Two sensor masts stand on a yard tractor's roof, one a steel tube 140 mm square and the other 100 square, and the same base has to serve both, so 80 are needed a year. Measured from the mast's axis, the frame below offers four M12 threads on a 190 mm square, under a 2.5 mm roof sheet, and a cable grommet 36 across stands 2 mm proud in the middle; a cover box leaves 138 mm to its nearest wall, and 125 to the nearest of the stools that carry it. Someone who grabs a mast's head with 1 kN brings 870 N m to the base of the thicker mast, or 750 to that of the thinner, from any side; road shocks bring less, and a lidar at the top needs the base to stay true.

A square of S235 plate, 240 × 240 × 12 mm, does this job: it welds readily to the tube and needs only laser cutting. Its four 13.5 mm holes repeat the frame's 190 mm square, with 18 mm of plate outside each. The half width of 120 stays inside the cover box, and 5 short of its stools.

The thinner mast is the harder case, since its wall stands 45 mm from the bolts' line. A pair of bolts pulls with 750 / 0.19 = 3.9 kN, so the plate bends with 178 N m at the tube: 178,000 / (240 × 12² / 6) = 31 MPa.

Strength would allow half the thickness. Stiffness grows with its cube, though, so 12 mm yields an eighth as much as 6 would, and it stays flatter when the tube is welded on. The middle hole is 40 mm, which clears the grommet's rim by 2 all round and lets the leads up into the tube.

CAD program (build123d, mm):

```python
"""Mast foot."""

from functools import cache
from build123d import *

MAST_FOOT = 240
MAST_FOOT_T = 12
MAST_PITCH = 190
CLEAR = {5: 5.5, 6: 6.6, 8: 9, 10: 11, 12: 13.5, 14: 15.5, 16: 17.5, 20: 21}
SIDES = (1, -1)


def grid(pitch_x, pitch_y, z=0):
    return [Pos(x * pitch_x / 2, y * pitch_y / 2, z) for x in SIDES for y in SIDES]


def holes(places, d, depth=None):
    with Locations(*places):
        Hole(d / 2, depth)


def pad(place, size, radius, height, taper=0, mode=Mode.ADD):
    with BuildSketch(Plane(place)) as face:
        RectangleRounded(*size, radius)
    extrude(face.sketch, height, taper=taper, mode=mode)


@cache
def make_mast_foot():
    """Bolted through the roof sheet to the frame"""
    with BuildPart() as part:
        pad(Location(), (MAST_FOOT,) * 2, 15, MAST_FOOT_T)
        holes(grid(MAST_PITCH, MAST_PITCH), CLEAR[12])
        Hole(20)
    return part.part


result = make_mast_foot()
```
